Back panel of a bench stirrer, taken off for repairs. x is from the middle, z from the bench. The cabinet behind it spans x ±585 and z 20 to 632.

M4 threads wait at (x, z): (0 and ±400, 621.5), (±574.5, 60, 320 and 580), (±250, 381), (±250, 72), (0 and ±400, 30.5). They sit in different folded and welded sheets.

It carries an 80 mm fan at (−250, 545), bore 76.4, M4 holes 71.5 square, which blows outward past the motor drivers. A 350 W supply, 215 × 115, stands inside at (300, 542) and must get the incoming air. The mains inlet at (490, 430) needs a cut-out of 27.5 × 32 and M3 holes 40 apart. An M4 earth stud goes at (470, 560). The base below z 83 also needs air. Fingers must stay out. Yearly need: 100.

A flat sheet is enough here, because sixteen screws hold it to the cabinet's own folds. I cut it from 1 mm 304, 1168 × 611 mm, which keeps its edge 1 mm inside the cabinet's ends and top.

Air enters through 24 slots of 60 × 4 mm behind the supply, crosses the head and leaves through the fan. The inlet slots open 24 × 237 = 5,700 mm². The fan's grille of nine 5 mm slots opens about 2,800, so the inlet does not throttle the fan. Six more slots air the base. None is wide enough for a finger.

The screw holes are 5.5 mm for M4, since the threads sit in sheets that are folded and welded separately. Fan and inlet holes are closer, 4.5 and 3.4 mm. Edges of outline and vents are broken by 0.3 mm; holes under fittings stay square.

The model, in CadQuery:

```python
"""Rear cover. Vents, fan grille and the inlet's cut-out."""

import math
import cadquery as cq

LENGTH, DEPTH, TOP = 1170, 250, 632
COVER_T = 1
FOOT_H = 20
SILL = 81
LINTEL = 370
EDGE_BREAK = 0.3  # on the outer sheets' open cut edges, brushed on as they are grained; holes under screws, nuts and fittings stay square
TOP_SCREWS = [(x, TOP - 10.5) for x in (-400, 0, 400)]
END_SCREWS = [(LENGTH / 2 - 10.5, z) for z in (60, 320, 580)]
ROOF_SCREWS = [(x, LINTEL + 11) for x in (-250, 250)]
PAN_SCREWS = [(x, SILL - 9) for x in (-250, 250)]
BOTTOM_SCREWS = [(x, FOOT_H + 10.5) for x in (-400, 0, 400)]
COVER_SCREWS = TOP_SCREWS + END_SCREWS + [(-x, z) for x, z in END_SCREWS] + ROOF_SCREWS + PAN_SCREWS + BOTTOM_SCREWS
VENT_L, VENT_W, VENT_PITCH = 60, 4, 10
HEAD_VENTS = [(x, 542) for x in (220, 295, 370)]
BASE_VENTS = [(x, 52) for x in (-300, 0, 300)]
FAN_AT = (-250, 545)
FAN_P = 71.5
FAN_BORE = 76.4
INLET_AT, INLET_CUT, INLET_P = (490, 430), (27.5, 32), 40  # IEC 60320 C14 with fuse drawer, in the dry head
COVER_EARTH_AT = (470, 560)
CLEAR = {3: 3.4, 4: 4.5, 5: 5.5, 6: 6.6}  # ISO 273 medium
WIDE = {4: 5.5, 5: 6.6}  # these take up the tolerance between folded and welded sheets
STUD_HOLE = 4

vents = [(x, z + (i - 3.5) * VENT_PITCH) for x, z in HEAD_VENTS for i in range(8)]
vents += [(x, z + (i - 0.5) * VENT_PITCH) for x, z in BASE_VENTS for i in range(2)]
fan_screws = [(FAN_AT[0] + i * FAN_P / 2, FAN_AT[1] + j * FAN_P / 2) for i in (-1, 1) for j in (-1, 1)]
inlet_screws = [(INLET_AT[0] + i * INLET_P / 2, INLET_AT[1]) for i in (-1, 1)]

cover = (
    cq.Workplane("XZ", origin=(0, DEPTH, 0))
    .moveTo(0, (FOOT_H + TOP - 1) / 2)
    .rect(LENGTH - 2, TOP - 1 - FOOT_H)
    .extrude(COVER_T)
    .edges("|Y")
    .fillet(2)
    .pushPoints(vents)
    .slot2D(VENT_L, VENT_W)
    .cutBlind(COVER_T)
)
for y in range(-32, 33, 8):
    cover = (
        cover.pushPoints([(FAN_AT[0], FAN_AT[1] + y)])
        .slot2D(2 * math.sqrt((FAN_BORE / 2) ** 2 - y**2), VENT_W + 1)
        .cutBlind(COVER_T)
    )
cover = cover.faces("<Y or >Y").edges().chamfer(EDGE_BREAK)

inlet = (
    cq.Workplane("XZ", origin=(0, DEPTH, 0))
    .moveTo(*INLET_AT)
    .rect(*INLET_CUT)
    .extrude(COVER_T)
    .edges("|Y")
    .fillet(2)
)
holes = (
    cq.Workplane("XZ", origin=(0, DEPTH, 0))
    .pushPoints(COVER_SCREWS)
    .circle(WIDE[4] / 2)
    .pushPoints([COVER_EARTH_AT])
    .circle(STUD_HOLE / 2)
    .pushPoints(fan_screws)
    .circle(CLEAR[4] / 2)
    .pushPoints(inlet_screws)
    .circle(CLEAR[3] / 2)
    .extrude(COVER_T)
)

result = cover.cut(holes).cut(inlet)
```
